In a rodless air cylinder this piece carries the piston's force out through a slot to the load. Datum: bore axis, x from the piece's middle.

- Bore 40 mm; slot 6 mm, lined on each side by a 1.2 mm bearing leg.
- Slide strips below the outside part reach z 30, with 1 mm tongues at y ±9.
- Piston heads bear at x ±83.5. Their tails, 21.15 mm across and 25.5 mm long, are held by 4 mm pins at x ±63.
- Two sealing bands, up to 14 mm wide, leave the slot between x 83 and 35 at each end. In the middle one passes below z 14.3, the other at z 34.2 to 34.5.
- Ramps that part the bands snap upward at x ±20 with 3.2 mm barbs.
- Guides for the lower band, 14.7 mm wide, slide in from both ends. Their feet, 10.7 mm wide, reach down to z -14.45.
- Wipers close the outside part's ends. Their rails, 16.7 mm wide at z 35.35 to 37, snap upward into the M6 holes at x ±65 with 4.7 mm barbs.
- Load plate: M6 at x ±20 and ±65. Top below z 60.
- Cross holes for the load at z 43: 10 mm at x 0, 6.5 mm at x ±35.
- 1,005 N thrust, 800 N down, 50 N m pitch.
- 5,000 a year.

Driver, web and piston tube share one section, so they are one 6061-T6 extrusion, 167 mm long, with no joint between them. The driver is 21 mm wide and runs from z 30 to 51.

The slot and its linings leave room for a 3.3 mm web. Passages 15 mm wide, milled from both ends, let the bands through and leave 70 mm of web. Thrust shears it with 1,005 / (3.3 × 70) = 4.4 MPa.

The web hangs on the 3 mm floor of the outer band's tunnel. A pitch of 50 N m bends it to (50,000 × 6 / 70²) × (15 / 8) / (3² / 6) = 77 MPa. Radii of 1.5 mm along it ease the corners.

The tube is 38 mm across, with its roof at z 14.6, just above the dipped band. Each end is bored to 21.2 mm for the heads' tails. The inner M6 holes are blind; the outer ones open into the tunnel.

The part in build123d (millimetres):

```python
"""Piston yoke. Driver, web and piston tube. The web is cut back at both ends, where the bands pass from the slot into the two hollows."""

import math
from build123d import *

LEAD = 0.5  # chamfer on fits and mouths
RAMP_IN = 35
DRIVER_L, DRIVER_W, DRIVER_LOW_Z, DRIVER_TOP_Z, DRIVER_R = 167, 21, 30, 51, 0.8
CROSS_Z, CENTRE_HOLE_D, SIDE_HOLE_D, SIDE_HOLE_PITCH = 43, 10, 6.5, 70
LOAD_XS, LOAD_D, LOAD_CORE = (-65, -20, 20, 65), 6, 5
LOAD_THREAD, LOAD_DEPTH = 11, 12.5  # the inner two are blind, and the wipers stop the outer two from below
TUNNEL_W, TUNNEL_LOW_Z, TUNNEL_TOP_Z, TUNNEL_R = 15, 33, 37, 4  # the outer band's way
FLOOR_R, PASSAGE_R = 1.5, 2  # where its floor hangs on the driver's walls: along the floor, and at its two ends
RAIL_W, RAIL_H, RAIL_R = 17, 1.8, 0.4  # keyway for the wipers
WEB_T, WEB_R = 3.3, 1
YOKE_D, HOLLOW_H, HOLLOW_D, HOLLOW_R = 38, 29.2, 20.4, 2
SOCKET_D, SOCKET_L = 21.2, 27  # seats of the piston heads
PIN_D = 4
PIN_X = 63
PIN_PRESS = 0.03
CATCH_X = 20
CATCH_D = 3.5
CATCH_DEPTH = 1.5
STRIP_W = 3
KEY_W = 1
KEY_H = 1
PLAY = 0.15  # a side, between mouldings and the yoke
DRILL_POINT = math.tan(math.radians(31))  # height of a 118 degree point, in radii
STRIP_Y = (DRIVER_W - STRIP_W) / 2


def drilled(d, depth, thread=None, thread_depth=0, mouth=None, point=True):
    """The room of a drilled hole from z = 0 downward, with its thread and a 90 degree countersink."""
    top = thread or d
    steps = [(0, 0), (mouth / 2, 0), (top / 2, (top - mouth) / 2)] if mouth else [(0, 0), (top / 2, 0)]
    if thread:
        steps += [(top / 2, -thread_depth), (d / 2, -thread_depth)]
    with BuildPart() as hole:
        with BuildSketch(Plane.XZ):
            Polygon(*steps, (d / 2, -depth), (0, -depth - point * DRILL_POINT * d / 2), align=None)
        revolve(axis=Axis.Z)
    return hole.part


def facing(point, way):
    """A place whose z axis points that way."""
    return Plane(origin=point, z_dir=way).location


def yoke_section():
    with BuildSketch() as section:
        Circle(YOKE_D / 2)
        Rectangle(WEB_T, DRIVER_TOP_Z, align=(Align.CENTER, Align.MIN))
        with Locations((0, DRIVER_LOW_Z)):
            Rectangle(DRIVER_W, DRIVER_TOP_Z - DRIVER_LOW_Z, align=(Align.CENTER, Align.MIN))
        fillet([v for v in section.vertices() if abs(abs(v.X) - WEB_T / 2) < 0.01 and v.Y < DRIVER_TOP_Z], WEB_R)
        fillet(section.vertices().group_by(Axis.Y)[-1], DRIVER_R)
        Circle(HOLLOW_D / 2, mode=Mode.SUBTRACT)
        RectangleRounded(TUNNEL_W, HOLLOW_H, HOLLOW_R, mode=Mode.SUBTRACT)
        with Locations((0, TUNNEL_TOP_Z)):
            Rectangle(TUNNEL_W, TUNNEL_TOP_Z - TUNNEL_LOW_Z, align=(Align.CENTER, Align.MAX), mode=Mode.SUBTRACT)
            Rectangle(RAIL_W, RAIL_H, align=(Align.CENTER, Align.MAX), mode=Mode.SUBTRACT)
        for width, z, radius in ((TUNNEL_W, TUNNEL_LOW_Z, FLOOR_R), (RAIL_W, TUNNEL_TOP_Z - RAIL_H, RAIL_R)):
            fillet([section.vertices().sort_by_distance((side * width / 2, z))[0] for side in (-1, 1)], radius)
        with Locations((-STRIP_Y, DRIVER_LOW_Z), (STRIP_Y, DRIVER_LOW_Z)):
            Rectangle(KEY_W + 2 * PLAY, 2 * (KEY_H + PLAY), mode=Mode.SUBTRACT)
    return section.sketch


def band_passage():
    """The room that is milled from the yoke's end up to the web, with a rounded foot."""
    with BuildPart() as passage:
        with BuildSketch(Plane.YZ.offset(RAMP_IN)):
            RectangleRounded(TUNNEL_W, TUNNEL_TOP_Z, TUNNEL_R, align=(Align.CENTER, Align.MIN))
        extrude(amount=DRIVER_L / 2)
        fillet(passage.faces().sort_by(Axis.X)[0].edges(), PASSAGE_R)
    return passage.part


section, passage = Plane.YZ * yoke_section(), band_passage()
socket = drilled(SOCKET_D, SOCKET_L, mouth=SOCKET_D + 2 * LEAD, point=False)
blind, through = (drilled(LOAD_CORE, depth, LOAD_D, LOAD_THREAD, LOAD_D + LEAD, point=False) for depth in (LOAD_DEPTH, DRIVER_TOP_Z - TUNNEL_TOP_Z + 1))
catch = drilled(CATCH_D, (YOKE_D + HOLLOW_H) / 2 + CATCH_DEPTH)
with BuildPart() as yoke:
    extrude(section, DRIVER_L / 2, both=True)
    with PolarLocations(0, 2):
        add(passage, mode=Mode.SUBTRACT)
    for end in (-1, 1):
        with Locations(facing((end * DRIVER_L / 2, 0, 0), (end, 0, 0))):
            add(socket, mode=Mode.SUBTRACT)
    with BuildSketch(Plane.XZ):
        with Locations((0, CROSS_Z)):
            Circle(CENTRE_HOLE_D / 2)
            with GridLocations(SIDE_HOLE_PITCH, 0, 2, 1):
                Circle(SIDE_HOLE_D / 2)
        with GridLocations(2 * PIN_X, 0, 2, 1):
            Circle((PIN_D - PIN_PRESS) / 2)
    extrude(amount=YOKE_D, both=True, mode=Mode.SUBTRACT)
    for x, load_hole in zip(LOAD_XS, (through, blind, blind, through)):
        with Locations((x, 0, DRIVER_TOP_Z)):
            add(load_hole, mode=Mode.SUBTRACT)
    with Locations(*[facing((end * CATCH_X, 0, -YOKE_D / 2), (0, 0, -1)) for end in (-1, 1)]):
        add(catch, mode=Mode.SUBTRACT)  # from below into the hollow's roof, for the ramps' barbs

result = yoke.part
```
